- Job: one of two pegs that place a lift-out litter bin on the floor of an outdoor robot. The user lowers the bin without seeing them.
- Bin: its floor has two conical funnels 220 mm apart. Each is 22.6 mm across at the bottom and narrows to 5.6 mm at 15.3 mm height.
- The bin's weight must stay on the robot's floor, not on the pegs.
- Robot floor: 3 mm aluminium with a 4.5 mm hole under each funnel's axis. Its underside can be reached.
- Load: 5 kg of litter, braking at 4 m/s² on a 15% slope, which is about 14 N sideways on each peg.
- Wet, gritty surroundings.
- 40 a year.

The peg has to catch a bin that comes down out of line, then hold it with little play. A cone does both. It narrows to 5 mm at the top, so the funnel still finds it when the bin is 8.8 mm off. Lower down it runs 0.3 mm inside the funnel's wall.

It is 15 mm high against the funnel's 15.3 mm, so the bin sits on the floor. The bottom 1.8 mm is a straight foot of 20 mm, which leaves 1.3 mm round it at the floor for any spread of the first printed layers.

A blind 5 mm bore, 8 mm deep, takes a brass M4 insert for a screw from below, and the top stays closed against grit. About 4 mm of wall is left round the bore's end. I print it solid in PETG, standing on its foot; 14 N is a light load for that section, and water doesn't harm it.

The part in CadQuery (millimetres):

```python
"""Bin peg."""

import cadquery as cq

INSERT_LENGTH = 6
PEG = (22, 5, 15)

foot, tip, rise = PEG

result = (
    cq.Workplane("XZ")
    .polyline([
        (5 / 2, 0),
        ((foot - 2) / 2, 0),
        ((foot - 2) / 2, 2 * rise / (foot - tip)),
        (tip / 2, rise),
        (0, rise),
        (0, INSERT_LENGTH + 2),
        (5 / 2, INSERT_LENGTH + 2),
    ])
    .close()
    .revolve(360, (0, 0, 0), (0, 1, 0))
)
```
